An external gear pump has two meshing gears; this is the one without a drive. It runs both ways at 3000 rpm in hydraulic oil.

- Mate: 17 teeth, module 1.5, 20° pressure angle, hardened, at 25.5 mm centres.
- Chamber: 28.55 mm diameter, 7.5 mm deep, between two ground iron plates.
- Each plate is 15 mm thick and holds a plain bush of 12 mm bore, 12 mm long, set back 0.6 mm from the chamber. The shaft must not stand out of the plates.
- Pressure: 138 bar at most, pushing the gear sideways with about 2950 N.
- Leakage past tips and end faces is to stay near 3% of the flow.
- 400 a year.

Centre distance and mate call for 17 teeth as well, the fewest that a 20° hob cuts with practically no undercut. The tips are ground to 28.5 mm, which leaves 0.025 mm to the chamber wall. The width is 7.48 mm, for 0.02 mm of end play. These two gaps govern the leakage.

Gear and shaft are one piece. A separate shaft would need a fit inside a gear whose root is only 21.75 mm across, and would add runout.

The journals are 11.97 mm and run with 0.03 mm play. Half of 2950 N acts about 6.6 mm from the gear's face, so bending at the shoulder is 1475 x 6.6 / 168 = 58 MPa. A 0.5 mm fillet there fits inside the bush's set-back. Each journal is 14.5 mm long and ends just inside its plate.

The blank is turned and hobbed in 16MnCr5, then case-hardened for wear. Tips, faces and journals are ground last, since hardening distorts them.

The part in build123d (millimetres):

```python
"""Idler gear."""

import math
from build123d import *

MODULE, TEETH, BACKLASH, PRESSURE_ANGLE = 1.5, 17, 0.08, 20
GEAR_X, GEAR_D = MODULE * TEETH / 2, MODULE * (TEETH + 2)
PLATE_T = 15
CHAMBER_T = 7.5
GEAR_W, JOURNAL, JOURNAL_L = CHAMBER_T - 0.02, 11.97, PLATE_T - 0.5
SHOULDER_R = 0.5
IDLER_OUT = [-JOURNAL_L, (JOURNAL, 0), (GEAR_D, GEAR_W), (JOURNAL, GEAR_W + JOURNAL_L)]


def stepped(steps, lead=0.5, inside=False):
    """Radius and height of each corner of a turned outline: a start, then (diameter, end) for each step. Exposed corners are chamfered."""
    start, rows, way = steps[0], steps[1:], -1 if inside else 1
    points = []
    for k, (d, end) in enumerate(rows):
        first, last = (min(lead, way * (d - rows[j][0]) / 2) if 0 <= j < len(rows) else lead for j in (k - 1, k + 1))
        points += [(d / 2 - way * first, start), (d / 2, start + first)] if first > 0 else [(d / 2, start)]
        points += [(d / 2, end - last), (d / 2 - way * last, end)] if last > 0 else [(d / 2, end)]
        start = end
    return [p for p, q in zip(points, [None, *points]) if q is None or math.dist(p, q) > 1e-6]


def turned(outside, inside=None, grooves=(), inner_grooves=()):
    """Half the section of a turned piece, with its grooves."""
    inside = inside or [(0, outside[0][1]), (0, outside[-1][1])]
    with BuildSketch(Plane.XZ, mode=Mode.PRIVATE) as section:
        Polygon(*outside, *inside[::-1], align=None)
        for table, edge in ((grooves, Align.MIN), (inner_grooves, Align.MAX)):
            for groove in table:
                with Locations((groove.d / 2, groove.start)):
                    Rectangle(groove.d, groove.width, align=(edge, Align.MIN), mode=Mode.SUBTRACT)
    return section.sketch


def gear_outline():
    pitch_r, tip_r, root_r = GEAR_X, GEAR_D / 2, GEAR_X - 1.25 * MODULE
    base_r = pitch_r * math.cos(math.radians(PRESSURE_ANGLE))

    def involute(r):
        angle = math.acos(min(base_r / r, 1))
        return math.tan(angle) - angle

    def polar(r, angle):
        return r * math.cos(angle), r * math.sin(angle)

    half = (math.pi * MODULE / 2 - BACKLASH) / (2 * pitch_r) + involute(pitch_r)
    radii = [base_r + (tip_r - base_r) * (k / 5) ** 1.5 for k in range(6)]
    step = 2 * math.pi / TEETH
    with BuildSketch(mode=Mode.PRIVATE) as outline:
        with BuildLine():
            for a in (k * step for k in range(TEETH)):
                rising, falling = ([polar(r, a + way * (half - involute(r))) for r in radii] for way in (-1, 1))
                Line(polar(root_r, a - half), rising[0])
                Spline(*rising)
                ThreePointArc(rising[-1], polar(tip_r, a), falling[-1])
                Spline(*falling[::-1])
                Line(falling[0], polar(root_r, a + half))
                ThreePointArc(polar(root_r, a + half), polar(root_r, a + step / 2), polar(root_r, a + step - half))
        make_face()
    return outline.sketch


def shoulders(gear):
    return gear.edges().filter_by(GeomType.CIRCLE).filter_by(lambda edge: edge.radius < JOURNAL / 2 + 1).filter_by_position(Axis.Z, -1, GEAR_W + 1)


with BuildPart() as part:
    revolve(turned(stepped([IDLER_OUT[0], IDLER_OUT[-1]])))
    extrude(gear_outline(), GEAR_W)
    fillet(shoulders(part), SHOULDER_R)

result = part.part
```
